Hose water must not get under the camera housing of a robotic mower, where it stands on the flat roof of the sealed body. The housing's foot is a 2.5 mm wide wall round a four-sided outline, 126.5 mm long, 106 mm wide at the front and 110 mm at the rear, with corner radii of 6 and 4 mm, and stands 1 mm further out along the flanks; screws hold it 1.4 mm above the roof, and it is lowered on from above by hand. Behind the outline the roof steps up after only 0.5 mm, and 40,000 seals are needed a year.

With a fixed gap of 1.4 mm, I take closed-cell foam 2 mm thick: it is squeezed by 30 percent, enough to follow small unevenness in a cast foot and a moulded roof without pushing the screws hard.

The outside follows the given outline, since there is only half a millimetre to the step behind. The ring is 3.5 mm wide, 1 mm more than the 2.5 mm wall, and the extra lies inside, so a housing set down slightly off still lands on foam.

The sheet has adhesive on its underside. The ring therefore stays on the roof while the housing comes down over it, and nobody has to hold a limp frame in place. A steel-rule die cuts it in one stroke as a closed ring. A strip laid by hand would be cheaper in foam but would leave a joint that could leak.

CAD program (CadQuery, mm):

```python
"""Vision gasket. Adhesive on its underside, so that it stays in place while the housing is lowered onto it."""

import cadquery as cq

VISION = [(-420, 53), (-293.5, 55), (-293.5, -55), (-420, -53)]
VISION_GASKET = (0, 3.5)
VISION_GASKET_THICK = 2

gasket = (
    cq.Workplane("XY")
    .polyline(VISION)
    .close()
    .extrude(VISION_GASKET_THICK)
    .edges("|Z and <X")
    .fillet(6)
    .edges("|Z and >X")
    .fillet(4)
)
opening = (
    gasket.faces("<Z")
    .wires()
    .toPending()
    .offset2D(-VISION_GASKET[1])
    .extrude(VISION_GASKET_THICK, combine=False)
)

result = gasket.cut(opening)
```
